The foot stirrup of a walking frame swings on two short pins in line, one at each side of the ankle, so a year's single frame takes four. Counting inward from the outer face of the leg's cheek, the cheek is 3 mm thick, with a reamed 10 mm hole and an M5 thread 12 mm to each side of it. A 1.5 mm gap follows, then the stirrup's ear, 3 mm thick, with a plastic bush of 10 mm bore. The ear must not spread off the pin: a 0.5 mm shim and a standard circlip for 10 mm shafts go on inside it, with 0.2 mm of play. The wearer's shoe begins 5 mm inside the ear. With his whole weight on the toe edge, a pin carries about 0.9 kN across its axis. It swings at every step, without grease.

The cheek is only 3 mm thick, too little to hold a plain pin upright, so the pin has a flange that lies flat on it and is held by two M5 screws. The reamed hole carries the load across, and the screws only hold the flange down.

Pin, groove and flange are turned from 6061 in one chucking. The load acts about 3 mm from the cheek: 910 × 3 / (π × 9.94³ / 32) = 28 MPa, so aluminium is strong enough. Bare, it would wear in a dry bush, so it is hard anodised. The pin is turned to 9.94 mm, which leaves room for the coating and some play.

It is 11 mm long and ends 3.5 mm inside the ear, short of the shoe. The groove begins at 8.2 mm: 3 + 1.5 + 3, plus the play and the shim. The flange is 36 mm across and 7 mm thick, with 5.5 mm holes.

The part in CadQuery (millimetres):

```python
"""Hinge pin. Hard anodised, for the plastic bush. 700 N on the toe edge bends it with 28 MPa; its groove bears 1 kN along the axis."""

import cadquery as cq

STEEL_T = 3
LEAD_IN = 0.5
CLEAR = {3: 3.4, 4: 4.5, 5: 5.5, 6: 6.6, 8: 9}
CIRCLIP = {10: (9.6, 3.3, 1.8), 15: (14.3, 3.6, 2.2), 20: (19, 4, 2.6)}  # DIN 471: groove, lug, back
GROOVE_W = {10: 1.1, 15: 1.1, 20: 1.3}
SHIM_T = {10: 0.5, 15: 1, 20: 1}
ANKLE_GAP = 1.5
PIN_D, PIN_L, PIN_FLANGE_D, PIN_FLANGE_T, PIN_SCREW, PIN_PLAY = 10, 11, 36, 7, 12, 0.06  # the hard anodising takes 0.025 of the play
EAR_PLAY = 0.2  # a shim and a circlip inside each ear keep it on its pin
PIN_GROOVE = 2 * STEEL_T + ANKLE_GAP + EAR_PLAY + SHIM_T[PIN_D]


def groove(d, z):
    """A circlip groove that begins at z."""
    return cq.Workplane("XY", origin=(0, 0, z)).circle(d).circle(CIRCLIP[d][0] / 2).extrude(GROOVE_W[d])


PIN_PROFILE = [(0, -PIN_FLANGE_T), (PIN_FLANGE_D / 2 - LEAD_IN, -PIN_FLANGE_T), (PIN_FLANGE_D / 2, LEAD_IN - PIN_FLANGE_T), (PIN_FLANGE_D / 2, 0), ((PIN_D - PIN_PLAY) / 2, 0),
               ((PIN_D - PIN_PLAY) / 2, PIN_L - LEAD_IN), ((PIN_D - PIN_PLAY) / 2 - LEAD_IN, PIN_L), (0, PIN_L)]

result = (
    cq.Workplane("XZ")
    .polyline(PIN_PROFILE)
    .close()
    .revolve(360, (0, 0, 0), (0, 1, 0))
    .cut(groove(PIN_D, PIN_GROOVE))
    .faces("<Z")
    .workplane(origin=(0, 0, 0))
    .pushPoints([(s * PIN_SCREW, 0) for s in (1, -1)])
    .hole(CLEAR[5], PIN_FLANGE_T)
)
```
